A 16-litre HDPE spray tank needs a threaded neck under its lowest face, through which it drains and its strainer comes out. The tank's wall is 3 mm thick, with a 41.4 mm hole in a flat face. The neck takes a bought DIN 45 canister cap: a coarse right-hand thread of 4 mm pitch, 44 mm over the crests and 41 mm at the root. The cap's skirt is 15 mm deep, and its 2 mm flat seal presses on the neck's end. A ring in the cap, 34.4 mm across, and a strainer 31 mm across pass inside. The joint to the tank must stay tight against pesticide and fertiliser through hard landings. 3,000 tanks a year are built.

The neck is HDPE like the tank, so the two can be spin-welded into one wall without a seal or screws. A 41 mm spigot centres it in the hole, and a 54 mm flange gives the weld a ring 6 mm wide outside the hole.

The bore is 35 mm, which passes the strainer and leaves 0.3 mm round the cap's ring. That leaves a flat end about 2.7 mm wide for the seal.

The barrel is 18 mm high, so the cap squeezes its seal before the skirt reaches the flange. Two turns of buttress thread hold the cap, with the steep flank taking its pull.

It is moulded between two jaws that open sideways off the thread, and the bore widens slightly toward the tank to release the core.

CAD program (FreeCAD, mm):

```python
"""Outlet, drawn upside down: z = 0 is the tank's outer skin, and +z points down, away from the tank."""

import math
import FreeCAD as App
import Part
from FreeCAD import Vector

LEAST_DRAFT = 0.6
TANK_WALL = 3.0
DRAIN = dict(crest=44.0, root=41.0, pitch=4.0, start=7.0, half_turns=4, bore=35.0, height=18.0, flange=54.0, spigot=41.0)  # DIN 45
SPOUT_FLANGE_T = 2.4
STEEP_FLANK = 20.0
EASY_FLANK = 35.0
Z = Vector(0, 0, 1)


def lean(depth, angle=LEAST_DRAFT):
    return abs(depth) * math.tan(math.radians(angle))


def turned(profile):
    """Revolves (radius, height) corners about Z."""
    corners = [Vector(0, r, h) for r, h in profile]
    solid = Part.Face(Part.makePolygon(corners + corners[:1])).revolve(Vector(0, 0, 0), Z, 360)
    return Part.makeSolid(solid.Shells[0])


def buttress(spout, root_r, crest_r, start):
    """A right-hand buttress thread about Z, outside or inside; the crest's edge on the steep flank starts on +x at that height."""
    pitch = spout["pitch"]
    way, crest_w = math.copysign(1, crest_r - root_r), 0.15 * pitch
    foot = root_r - way * 0.4
    corners = [(foot, -lean(crest_r - foot, STEEP_FLANK)), (crest_r, 0), (crest_r, crest_w), (foot, crest_w + lean(crest_r - foot, EASY_FLANK))]
    section = Part.makePolygon([Vector(r, 0, way * z) for r, z in corners + corners[:1]])
    half = Part.makeHelix(pitch, pitch / 2, root_r).Edges[0]
    path = Part.Wire([half.rotated(Vector(0, 0, 0), Z, 180 * k).translated(Z * (k * pitch / 2)) for k in range(spout["half_turns"])])
    thread = path.makePipeShell([section], True, True)
    return Part.makeSolid(thread.Shells[0]).translated(Z * start)


spout = DRAIN

bore, root, spigot, flange = spout["bore"] / 2, spout["root"] / 2, spout["spigot"] / 2, spout["flange"] / 2
height = spout["height"]
body = turned([(bore + lean(height + TANK_WALL), -TANK_WALL), (spigot - 0.5, -TANK_WALL), (spigot, 1 - TANK_WALL), (spigot, 0), (flange, 0), (flange, SPOUT_FLANGE_T),
               (root, SPOUT_FLANGE_T + 0.6), (root, height - 0.3), (root - 0.3, height), (bore, height)])
thread = buttress(spout, root, spout["crest"] / 2, spout["start"])

result = body.fuse(thread)
Part.show(result)
```
